Cables run through the middle of a robot joint and out through a hole in its circuit board. They twist by 175° each way and rub on whatever edge they meet. We need a guard there, 600 a year.

Take the board's face toward the joint as z = 0. The board is 1.6 thick, below that face, with a 12 mm hole. A steel tube, 12 outside and 11 inside, turns on the same axis and ends at z = 2.6. A sensor chip on the board begins 7.7 mm from the axis. The bundle is a little over 6 mm thick and must slide freely. There is no room for screws, and the guard must not brake the tube.

Acetal is slippery, insulates, and is kind to cable jackets. It turns cleanly from rod at this size.

The bush has a neck of 11.9 for the 12 mm hole. It runs 2.6 deep, so it covers the board's edge and stands 1 mm past it. A flange 14.6 across lies on the board and stays 0.4 clear of the sensor chip.

The tube's own end keeps the bush in. With the flange 2.3 thick, 0.3 is left to the tube: the bush can't come out, and doesn't drag.

The bore is 10.4, slightly under the tube's 11, so the cables touch plastic before they reach the tube's steel edge. That leaves a neck wall of 0.75. Both mouths are eased by 0.4, and the one on the outer side, where the bundle bends away, is rounded.

CAD program (CadQuery, mm):

```python
"""Board bush 12."""

import cadquery as cq

EDGE = 0.3
CUP_FACE = -1
BRAKE_HEIGHT = 13
BRAKE_EAR = 2
STANDOFF = 20
BOARD = 1.6
ENCODER = 2.5

# A joint's sizes and the heights that follow from them; z = 0 is its seat on the link.
gear_width, gear_m, cup_length = 6.5, 3, 21.4
stack, motor_length, plate = 10, 19, 3
ball_width = 5
tube_d, tube_wall = 12, 0.5
board_hole = 12

gear_top = CUP_FACE - cup_length
plate_top = gear_top - gear_width
ball_top = plate_top - 3
motor = min(plate_top - plate - gear_m - 0.5 - motor_length / 2, ball_top - ball_width - 3 - stack / 2)
shield_top = motor - motor_length / 2 - 1
rear = shield_top - ball_width - 2
ring_face = rear - BRAKE_HEIGHT - 0.8 - ENCODER
tube_end = ring_face - 0.6 - ENCODER
tube_bore = tube_d - 2 * tube_wall
board = rear - BRAKE_EAR - STANDOFF


def board_bush_shape():
    """It keeps the cables off the edges of the tube and the board; the tube's end shuts its flange in. z = 0 is the board's face toward the joint."""
    top, low, mouth = tube_end - board - 0.3, -BOARD - 1, 0.4
    bore = min(tube_bore - 0.4, board_hole - 1.6) / 2
    flange, body = (board_hole + 2.6) / 2, (board_hole - 0.1) / 2
    return (
        cq.Workplane("XZ")
        .moveTo(bore + mouth, top)
        .lineTo(bore, top - mouth)
        .lineTo(bore, low + mouth)
        .tangentArcPoint((bore + mouth, low), relative=False)
        .lineTo(body, low)
        .lineTo(body, 0)
        .lineTo(flange - EDGE, 0)
        .lineTo(flange, EDGE)
        .lineTo(flange, top - EDGE)
        .lineTo(flange - EDGE, top)
        .close()
        .revolve(360, (0, 0, 0), (0, 1, 0))
    )


result = board_bush_shape()
```
